On a driverless truck's sensor post, a horizontal arm meets an upright tube inside a small lamp housing. This part is the joint between them and the housing's rear wall. The datum is the arm's axis.
- Arm: rectangular tube, 60 wide, 120 high, 3 mm wall, ending square against this part.
- Upright: 60 x 60 x 3 tube on the other side, from 172 mm below the axis to 230 above.
- Both are open over 44 mm round the axis, for cables with their plugs.
- Housing: a folded cover, 116 mm wide inside, that slides on from the front. Its floor plate's underside is 180 mm below the axis. The back must be closed from there up to the arm.
- The upright and all it carries weigh about 9 kg, jolted by floor joints.
- 300 a year, indoors.

Two tubes of equal width leave no ledge for a fillet weld where they butt. A plate between them gives one: at 115 mm wide it stands 27.5 mm out on each side of both tubes, and it rises 6 mm over the arm's top for the weld there.

The same plate closes the housing. It reaches down to 180 mm below the axis, and its width leaves 0.5 mm on each side for the cover to slide past. The upper corners are rounded to 8 mm.

A 44 mm hole on the arm's axis lets the cables and their plugs through. The 9 kg are a light load for 5 mm of S235 welded to both tubes. The plate is laser-cut flat, with no bends, and is coated with the post after welding.

CAD program (build123d, mm):

```python
"""Head back.

Its y is the height above the floor, with the arm's axis at x = 0, y = 1735; its z runs from the arm's side to the upright's."""

from build123d import *

LIGHT = 5
ARM_Z = 1735
ARM_HEIGHT = 120
WAY = 44
HEAD_HALF = 60
HEAD_Z = (1555, 1772)
HEAD_SHEET = 2
SUB = Mode.SUBTRACT


def outline(*corners, mode=Mode.ADD):
    """A polygon in the sketch at hand; a corner's third number is its radius."""
    points = [c[:2] for c in corners]
    if sum(a[0] * b[1] - a[1] * b[0] for a, b in zip(points, points[1:] + points[:1])) < 0:
        points.reverse()
    with BuildSketch() as shape:
        Polygon(*points, align=None)
        for x, y, r in [c for c in corners if len(c) == 3]:
            fillet(shape.vertices().sort_by_distance((x, y, 0))[0], r)
    add(shape.sketch, mode=mode)


def mirrored(*corners, axis=0):
    """Half an outline followed by its mirror image, in which coordinate number axis changes sign."""
    return [*corners, *[tuple(-v if k == axis else v for k, v in enumerate(c)) for c in reversed(corners)]]


def holes(d, points):
    with Locations(*points):
        Circle(d / 2, mode=SUB)


with BuildPart() as back:
    with BuildSketch():
        outline(*mirrored((HEAD_HALF - HEAD_SHEET - 0.5, HEAD_Z[0]), (HEAD_HALF - HEAD_SHEET - 0.5, ARM_Z + ARM_HEIGHT / 2 + 6, 8)))
        holes(WAY, [(0, ARM_Z)])
    extrude(amount=LIGHT)

result = back.part
```
